A motor pinion of module 1 with 17 teeth, 12 mm wide, drives this wheel at a centre distance of 73.5 mm, and the wheel turns the hollow shaft of a robot's bend drive with 38 Nm, at peak 98 Nm, both ways and in oil. The steel shaft is 30 mm outside and 20 mm inside with a 5 mm key; from the wheel's rear face the pinion's teeth reach from −1 to 11 mm, another wheel turns 5 mm behind, and a spacer of 37 mm outside meets the hub at 25 mm. From 12 mm on, a tube of 55 mm bore, with a 92 mm nut on its end, surrounds the shaft and turns separately. The motor starts and stops constantly, so low inertia helps, and 1,500 wheels are needed a year.

Centre distance and pinion leave 130 teeth. At peak they carry 98 / 0.065 = 1.5 kN, and I make them 10 mm wide, 1 mm inside the pinion at each end. The wheel is 16MnCr5, turned, hobbed and case-hardened. Its bore is ground after hardening, true to the teeth, for 0.01 mm of warp would cost a third of its grip on the shaft.

The drive reverses all the time, so friction carries the torque and the keyway only sets the angle. The bore is 0.03 mm under the shaft, and the hub is 41 mm across and 25 mm long. That gives about 35 MPa, and at a friction of 0.12 it holds 35 × π × 30² × 25 × 0.12 / 2 = 148 Nm.

The hub stands forward only, so the rear face stays flat beside the other wheel. Six 25 mm holes on an 84 mm circle take out 0.23 kg. They leave a 9 mm rim under the teeth and 17 mm between holes.

CAD program (CadQuery, mm):

```python
"""Hollow wheel."""

import math
import cadquery as cq


def polar(radius, angle):
    return radius * math.cos(math.radians(angle)), radius * math.sin(math.radians(angle))


LEAD_IN = 0.5
HUB_GRIP = 0.03  # the wrist's hubs are this much under the shaft and carry the peak torque by friction; keys clock them

# first wheel
MODULE, TEETH, WIDTH = 1, 130, 10
BACKLASH = 0.035  # the backlash comes off each gear's teeth
PRESSURE = 20
PITCH_R = MODULE * TEETH / 2
TIP_R = PITCH_R + MODULE
ROOT_R = PITCH_R - 1.25 * MODULE

KEY_WIDTH, KEY_HUB = 5, 2.3  # DIN 6885 A, with the depth of its keyway in the hub
BEND_HUB_LENGTH = 25
OUTER_D = 30
BORE_R = (OUTER_D - HUB_GRIP) / 2
HUB_R = 41 / 2
WHEEL_HOLES_D, WHEEL_HOLE_COUNT, WHEEL_HOLE_D = 84, 6, 25


def half_tooth(radius, pitch, thickness, pressure):
    """Half the angle of an involute tooth at that radius, in degrees."""
    base = pitch * math.cos(math.radians(pressure))
    involute = lambda r: math.tan(math.acos(min(base / r, 1))) - math.acos(min(base / r, 1))
    return math.degrees(thickness / (2 * pitch) + involute(pitch) - involute(radius))


def tooth_gap():
    """The gap between the tooth on +x and the next one."""
    thickness = MODULE * math.pi / 2 - BACKLASH
    top = TIP_R + 0.1
    flank = [(r, half_tooth(r, PITCH_R, thickness, PRESSURE)) for r in (ROOT_R, (ROOT_R + top) / 2, top)]
    falling = [polar(r, a) for r, a in flank[::-1]]
    rising = [polar(r, 360 / TEETH - a) for r, a in flank]
    return (
        cq.Workplane("XY")
        .moveTo(*falling[0])
        .threePointArc(falling[1], falling[2])
        .lineTo(*rising[0])
        .threePointArc(rising[1], rising[2])
        .close()
        .extrude(WIDTH)
        .val()
    )


# blank, with a lead-in at each square outer corner
blank = (
    cq.Workplane("XZ")
    .polyline([
        (BORE_R + LEAD_IN, 0),
        (TIP_R - LEAD_IN, 0),
        (TIP_R, LEAD_IN),
        (TIP_R, WIDTH - LEAD_IN),
        (TIP_R - LEAD_IN, WIDTH),
        (HUB_R, WIDTH),
        (HUB_R, BEND_HUB_LENGTH - LEAD_IN),
        (HUB_R - LEAD_IN, BEND_HUB_LENGTH),
        (BORE_R + LEAD_IN, BEND_HUB_LENGTH),
        (BORE_R, BEND_HUB_LENGTH - LEAD_IN),
        (BORE_R, LEAD_IN),
    ])
    .close()
    .revolve(360, (0, 0, 0), (0, 1, 0))
)

gap = tooth_gap()
gaps = cq.Workplane("XY").polarArray(0, 0, 360, TEETH).eachpoint(lambda loc: gap.moved(loc))

keyway = cq.Workplane("XY").box(BORE_R + KEY_HUB, KEY_WIDTH, BEND_HUB_LENGTH, centered=(False, True, False))

holes = (
    cq.Workplane("XY")
    .polarArray(WHEEL_HOLES_D / 2, 30, 360, WHEEL_HOLE_COUNT)
    .circle(WHEEL_HOLE_D / 2)
    .extrude(WIDTH)
)

result = blank.cut(gaps).cut(keyway).cut(holes)
```
